At the centre of a pressure regulator's diaphragm, this part pushes the valve's stem open. When the outlet pressure is too high, it lifts off the stem and lets air escape upward through itself.

Datum: the diaphragm's underside at its lowest position; the axis is the stem's.

- Stem: 2 mm across, its tip chamfered by 0.2 mm and 1.5 mm below the datum. It must close the escape hole.
- Deck of the aluminium body: 2.5 mm below the datum. It stops the part, with up to 320 N from the spring. A 1.5 mm sensing hole lies 6.5 mm from the axis, and two recesses begin at 3.4 mm.
- Diaphragm: 1.0 mm thick, with a 6.5 mm hole, to be squeezed to 0.85 mm.
- A brass plate above it has a 5.00 mm bore, 4 mm long, and is pressed onto this part.
- Travel: 1.3 mm upward. Air up to 9 bar, at times damp.
- 4,000 a year.

Stop, valve seat, clamp and press fit share one axis here, so I turn them as a single brass piece.

A 6 mm foot lands on the deck. It stays inside the recesses and clear of the sensing hole, and carries 320 N on 23.8 mm², or 13 MPa. In the foot is a pocket of 2.4 mm, 1 mm deep, whose floor meets the stem. A 1 mm hole runs from there to the top. The gap round the stem has 1.4 mm² against the hole's 0.8 mm², so it does not throttle the escaping air.

The flange under the diaphragm is 14 mm across and 1 mm thick. Its underside stays 1.5 mm above the deck, so outlet air reaches the diaphragm even at the lowest position.

Above it a step of 6.5 mm fills the diaphragm's hole. It is 0.85 mm high, so the plate stops on metal and the rubber is always squeezed by 15%. The shank is 5.004 to 5.012 mm, which gives the 5.00 mm bore at most 0.012 mm of interference. With brass at 97,000 MPa, the plate is then stressed round its bore to 97,000 × 0.012 / 5 = 233 MPa at most, and free-cutting brass yields at about 310 MPa. A shank of 5.04 mm would grip without glue, but it would take the plate to 97,000 × 0.04 / 5 = 776 MPa. Left stretched like that, it can crack in damp air. So the fit is light and retaining compound holds the plate, which stays pressed down on the step until the compound has set.

The part in FreeCAD (millimetres):

```python
"""Relief seat. Its bore is shut by the stem's tip until excess pressure lifts the diaphragm off it; z = 0 lies under the diaphragm."""

import FreeCAD as App
import Part
from FreeCAD import Vector

DECK = 10.5
LEDGE = 13
DIAPHRAGM_T = 1.0
DIAPHRAGM_HOLE = 6.5
PLATE_H = 4
RELIEF_SHANK = 5
RELIEF_BORE = 1
RELIEF_POCKET = (2.4, 1)
SQUEEZED_T = 0.85 * DIAPHRAGM_T


def rod(d, start, length):
    """A round boss or pin from the height start on the axis."""
    return Part.makeCylinder(d / 2, length, Vector(0, 0, start))


foot, top, shank = DECK - LEDGE, SQUEEZED_T + PLATE_H, RELIEF_SHANK / 2 + 0.004  # 5.004 to 5.012 across: a light press fit, with retaining compound
step = rod(DIAPHRAGM_HOLE, 0, SQUEEZED_T)  # pressed down to it, the plate squeezes the diaphragm by 15%
part = rod(6, foot, -1 - foot).multiFuse([
    rod(14, -1, 1),
    step,
    rod(2 * shank, SQUEEZED_T, top - 0.5 - SQUEEZED_T),
    Part.makeCone(shank, shank - 0.2, 0.5, Vector(0, 0, top - 0.5)),
]).removeSplitter()
part = part.cut(rod(RELIEF_BORE, foot, top - foot))
part = part.cut(rod(RELIEF_POCKET[0], foot, RELIEF_POCKET[1]))

result = part
Part.show(result)
```
